Housing for the left impeller of a model snow blower: it takes snow from the auger's hood and sends it up into a turning chute. Positions are (left, back, up) in mm from the middle of the auger's axis.

- The hood's back is flat at 26.5 back, from 16 below to 18 above. It slopes forward to (5 back, 46 up) and to (17.5 back, 24.5 down). Its 32 mm inlet is centred 69.5 left and 4.5 down, and is cut off straight at 13 down. Three 2.4 mm holes in the flat back, for 2.2 mm self-tapping screws, lie at 53.5 left and 12.5 up, 93.5 left and 2.5 up, and 93.5 left and 10.5 down.
- The impeller is 36.8 mm across, 10.8 deep, on the inlet's axis. Its motor's face is at 40 back: a 7 mm bush and two M2.5 holes 15 apart.
- The chute's neck, 23 mm across, 11.5 long, with an 18 mm bore and an O-ring, turns about an upright axis at (76, 35). Its shoulder rests at 36 up.
- A 2.2 mm screw, 3.5 below that shoulder, limits the turn.
- 6,800 rpm, wet snow, -10 °C. 10 a year.

The snow enters along one axis and leaves along another, through a passage that changes from rectangle to circle. Ten a year of that shape is a job for nylon powder printing in PA12.

The drum is 20.5 mm in radius with 1.5 mm walls, which leaves the impeller 0.6 mm all round. Its outlet lies on the tangent, 18 × 10.5 mm, and blends into the neck's 18 mm bore. The passage grows from about 190 to 254 mm², so snow isn't squeezed on its way up.

The turret is 27 mm across with a 23.3 mm socket, 12 mm deep: the neck has 0.3 mm of play, and its O-ring rubs on the wall. Powder printing holds only about ±0.3 mm, which can use up that play, so the socket is sanded after printing until the neck turns freely without its O-ring, whose friction holds the chute. A small block on its front takes the stop screw.

The front follows the hood's back and both slopes, so the joint closes all round. Three lugs with 1.7 mm holes take self-tapping screws through the hood.

The drum's floor is 23.5 down and the inlet's sill 13 down, so without a drain up to 10.5 mm of melt water would stay round the impeller and freeze it fast. A 5 mm hole through the floor's lowest line, 69.5 left and 33 back, lets it run out. At work a little snow is lost through it too.

CAD program (CadQuery, mm):

```python
"""Left drum."""

import math
import cadquery as cq

HOOD_X = 138
HOOD_LINE = [(-7.5, 30), (-2.5, 46), (5, 46), (26.5, 18), (26.5, -16), (17.5, -24.5)]
HOOD_BACK = HOOD_LINE[3][0]
DRUM_X, DRUM_Z, DRUM_R, DRUM_DEPTH, DRUM_WALL = 69.5, -4.5, 20.5, 13.5, 1.5
DRUM_SCREWS = [(-16, 17), (24, -6), (24, 7)]
TURRET_D, TURRET_X, TURRET_Y, TURRET_Z = 27, 76, 35, (14, 20, 36)  # it blends from the drum's outlet to the round, and ends
NECK_D = 23
NECK_BORE = 18
NECK_L = 11.5
NECK_PLAY = 0.3
STOP_SCREW_Z = -3.5
STOP_SCREW_Y = -15.5
DRAIN_D, DRAIN_Y = 5, 33  # in the floor, under the impeller
ROTOR_MOTOR = dict(d=20, l=41, gearbox=16, flats=15.4, bush=7, holes=15, tabs=6)


def polar(r, angle, about=(0, 0)):
    return about[0] + r * math.cos(math.radians(angle)), about[1] + r * math.sin(math.radians(angle))


def heading(a, b):
    return math.degrees(math.atan2(b[1] - a[1], b[0] - a[0]))


def hull(plane, a, ra, b, rb):
    """What a band encloses that runs counter-clockwise round two circles (centre, radius)."""
    way = heading(a, b)
    side = math.degrees(math.acos((ra - rb) / math.dist(a, b)))
    return (
        plane.moveTo(*polar(ra, way - side, a))
        .lineTo(*polar(rb, way - side, b))
        .threePointArc(polar(rb, way, b), polar(rb, way + side, b))
        .lineTo(*polar(ra, way + side, a))
        .threePointArc(polar(ra, way + 180, a), polar(ra, way - side, a))
        .close()
    )


def rounded(xs, ys, z, r):
    """A rectangle with round corners."""
    corners = [(xs[0], ys[0], z), (xs[1], ys[0], z), (xs[1], ys[1], z), (xs[0], ys[1], z)]
    wire = cq.Wire.makePolygon([cq.Vector(*p) for p in corners], close=True)
    return wire.fillet2D(r, wire.Vertices())


turret, back, (root, waist, top) = (TURRET_X, TURRET_Y), HOOD_BACK + DRUM_DEPTH, TURRET_Z
inside, socket = DRUM_R - DRUM_WALL, NECK_L + 0.5
lip = polar(20, heading(*HOOD_LINE[4:]), HOOD_LINE[4])


def outlet(wall, z):
    return rounded(
        (DRUM_X + inside - NECK_BORE - wall, DRUM_X + inside + wall),
        (HOOD_BACK + DRUM_WALL - wall, back - DRUM_WALL + wall),
        z,
        1 + wall,
    )


def duct(wall, r, end):
    """The outlet's straight run up from the drum, and its blend to a round at end."""
    run = cq.Solid.extrudeLinear(outlet(wall, DRUM_Z), [], cq.Vector(0, 0, root - DRUM_Z))
    ring = cq.Wire.makeCircle(r, cq.Vector(*turret, end), cq.Vector(0, 0, 1))
    return run, cq.Solid.makeLoft([outlet(wall, root), ring])


def behind(y):
    """A workplane across the drum's axis that looks to the front."""
    return cq.Workplane("XZ", origin=(DRUM_X, y, DRUM_Z))


body = behind(back).circle(DRUM_R).extrude(back - HOOD_LINE[5][0] - 0.8)
for x, z in DRUM_SCREWS:
    body = body.union(hull(behind(HOOD_BACK + 6), (x, z), 3, (0.7 * x, 0.7 * z), 3.5).extrude(6))
for solid in duct(DRUM_WALL, TURRET_D / 2, waist):
    body = body.union(cq.Workplane(obj=solid))
body = body.union(cq.Workplane("XY", origin=(*turret, waist)).circle(TURRET_D / 2).extrude(top - waist))
body = body.union(
    cq.Workplane("XY")
    .box(6, -STOP_SCREW_Y, 6)
    .translate((TURRET_X, TURRET_Y + STOP_SCREW_Y / 2, top + STOP_SCREW_Z))
)

# it lies on the hood's slope, back and lip
body = body.cut(cq.Workplane("YZ").polyline([*HOOD_LINE[2:5], lip, (0, lip[1])]).close().extrude(HOOD_X))
body = body.cut(behind(back - DRUM_WALL).circle(inside).extrude(back - DRUM_WALL))
for solid in duct(0, NECK_BORE / 2, top - socket):
    body = body.cut(cq.Workplane(obj=solid))

# sanded after printing until the neck turns freely
body = body.cut(cq.Workplane("XY", origin=(*turret, top)).circle((NECK_D + NECK_PLAY) / 2).extrude(-socket))
body = body.cut(
    cq.Workplane("XZ", origin=(TURRET_X, TURRET_Y + STOP_SCREW_Y, top + STOP_SCREW_Z)).circle(1.7 / 2).extrude(-5)
)
body = body.cut(behind(back).circle((ROTOR_MOTOR["bush"] + 0.2) / 2).extrude(DRUM_WALL))
body = body.cut(behind(back).rarray(ROTOR_MOTOR["holes"], 1, 2, 1).circle(2.9 / 2).extrude(DRUM_WALL))
body = body.cut(behind(HOOD_BACK).pushPoints(DRUM_SCREWS).circle(1.7 / 2).extrude(-6))

# melt water runs out below the impeller
body = body.cut(cq.Workplane("XY", origin=(DRUM_X, DRAIN_Y, DRUM_Z)).circle(DRAIN_D / 2).extrude(-DRUM_R - 1))

result = body
```
